Ground crew steady the nose of a target aircraft by a webbing strap, 38 mm wide and 2 mm thick, pulling with up to 400 N. The strap's end lies against the underside of the nose's 1 mm aluminium top skin and then runs aft and up through an opening. Something must hold that end flat against the skin without tearing the webbing. From the nose's front edge, the skin's flat top is 40 mm wide and the opening begins at 88 mm. The joint needn't come apart. It sits inside the nose, in dust and damp. The need is 1,200 a year.

Rivets straight through webbing would pull their heads through the weave. A plate behind it spreads their grip, so that the strap is clamped between plate and skin.

I use 2 mm DC01 steel, laser-cut flat and painted. The plate is 38 mm wide, as wide as the webbing and within the flat of the skin. It is 48 mm long, and placed from 36 to 84 mm behind the nose edge it stays 4 mm clear of the opening. The corners are rounded to 4 mm so that they don't cut the strap.

Four 3.3 mm holes, 20 mm apart across and 26 mm along, take 3.2 mm rivets. At 400 N each carries 100 N, even if the clamping does nothing. The holes stand 9 mm from the sides and 11 mm from the ends, which leaves whole webbing round each rivet.

CAD program (CadQuery, mm):

```python
"""Strap plate, about the middle of the face that bears on the webbing: x across, y aft, z up toward the skin. NOSE_Y, the nose's front edge, and the tables of lines are in the aircraft's axes; the edge lies 60 mm ahead of the plate's middle."""

import cadquery as cq

SKIN = 1
HEAVY = 2  # the plate's thickness
SEALANT = 0.05  # between riveted sheets
LAYER = SKIN + SEALANT
RIVET_HOLE = 3.3
NOSE_LINES = [(455, 130, 20, 12), (830, 110, 20, -5), (1170, 105, 20, -5), (1600, 105, 20, -5)]
NOSE_Y = 455
STRAP_W = 38
STRAP_T = 2
STRAP_PLATE_Y = (NOSE_Y + 36, NOSE_Y + 84)  # clamps the webbing under the nose
X = cq.Vector(1, 0, 0)


def spread(first, last, count):
    return [first + (last - first) * k / (count - 1) for k in range(count)]


def between(rows, at):
    """The values of a table's row at a place between two of its rows."""
    a, b = next(((a, b) for a, b in zip(rows, rows[1:]) if at <= b[0]), rows[-2:])
    return [u + (v - u) * (at - a[0]) / (b[0] - a[0]) for u, v in zip(a[1:], b[1:])]


def on_top(x, y, lines, inset=0):
    a, b = (cq.Vector(x, at, between(lines, at)[0] - inset) for at in (y, y + 0.1))
    return cq.Plane(origin=a, xDir=X, normal=X.cross(b - a))


def local(axes, places):
    return [axes.toLocalCoords(p.origin).toTuple()[:2] for p in places]


def pitched(span, count, end=14):
    return spread(span[0] + end, span[1] - end, count)


STRAP_SEAM = [on_top(x, y, NOSE_LINES) for x in (-10, 10) for y in pitched(STRAP_PLATE_Y, 2, 11)]
STRAP_PLATE = on_top(0, sum(STRAP_PLATE_Y) / 2, NOSE_LINES, LAYER + STRAP_T)

plate = (
    cq.Workplane("XY")
    .rect(STRAP_W, STRAP_PLATE_Y[1] - STRAP_PLATE_Y[0])
    .extrude(-HEAVY)
    .edges("|Z")
    .fillet(4)
    .pushPoints(local(STRAP_PLATE, STRAP_SEAM))
    .hole(RIVET_HOLE)
)

result = plate
```
